Design the bearing surface for the pivots of a small parallel gripper, where flat plastic arms swing about M3 screws. A bare thread would saw into the plastic.

- Arm: acetal, 4 mm thick, with a 4.5 mm reamed hole.
- An M3 screw passes through the middle and is tightened fully; the arm must still swing freely.
- The part is clamped between a flat face below and the screw's head, 6 mm across, above. At one pivot the face below is a brass insert, 4 mm across, in the plastic frame; at the other two it is an acetal finger, 5 mm thick, with a locknut beneath.
- Swing: about 27° each way, many times in each lesson.
- Worst radial load: 70 N, with the servo stalled on a piece at the tips of the wide-open jaws.
- Play at the pivot shows up as splay at the jaw tips, so keep it to a few hundredths of a millimetre.
- No lubrication. Three per gripper, 300 a year.

The screw has to clamp something other than the arm. A brass tube does this: it stands still while the acetal turns on it, a pair that runs dry. I turn it from C360 bar and part it off.

The length is 4.3 mm against an arm of 4 mm, so 0.3 mm of end play remains as long as the face below holds. The brass insert does; a bare acetal finger wouldn't. Fully tightened, at about 0.5 N m, the screw pulls with 0.5 / (0.2 x 0.003) = 830 N. On the tube's end of 8.1 mm² that is 103 MPa, and acetal yields at about 65 MPa, so the tube would sink in and use up the end play. The locknut pulls as hard on the finger's other face, where by itself it may bear on only 9.1 mm²: 91 MPa, also too much. So I have asked the finger's designer for a recess round the screw's hole in both faces, 6.2 mm across and 0.5 mm deep, each for a steel washer 3.2 x 6 x 0.5. With both faces alike, the same finger still serves either side, turned over. The washers lie flush, so the tube keeps its length and the screw its reach into the nut, and the pressure on each face of the finger falls to 830 / 20 = 41 MPa. The outside is 4.46 mm, which leaves 0.04 mm in the reamed hole: free to turn, with little splay at the tips. The 3.1 mm bore passes the M3 screw and leaves a wall of 0.68 mm.

At 70 N the pressure on the acetal is 70 / (4.46 x 4) = 3.9 MPa, modest for slow swinging.

The model, in OpenSCAD:

```openscad
// Short bush.

$fn = 96;

LINK_GAP = 0.15;
SECTOR_T = 4;
BUSH_D = 4.46;
BUSH_BORE = 3.1;
SHORT_BUSH = SECTOR_T + 2 * LINK_GAP;

eps = 0.01;

module tube(d, bore, length) {
    difference() {
        cylinder(d = d, h = length);
        translate([0, 0, -eps])
            cylinder(d = bore, h = length + 2 * eps);
    }
}

tube(BUSH_D, BUSH_BORE, SHORT_BUSH);
```
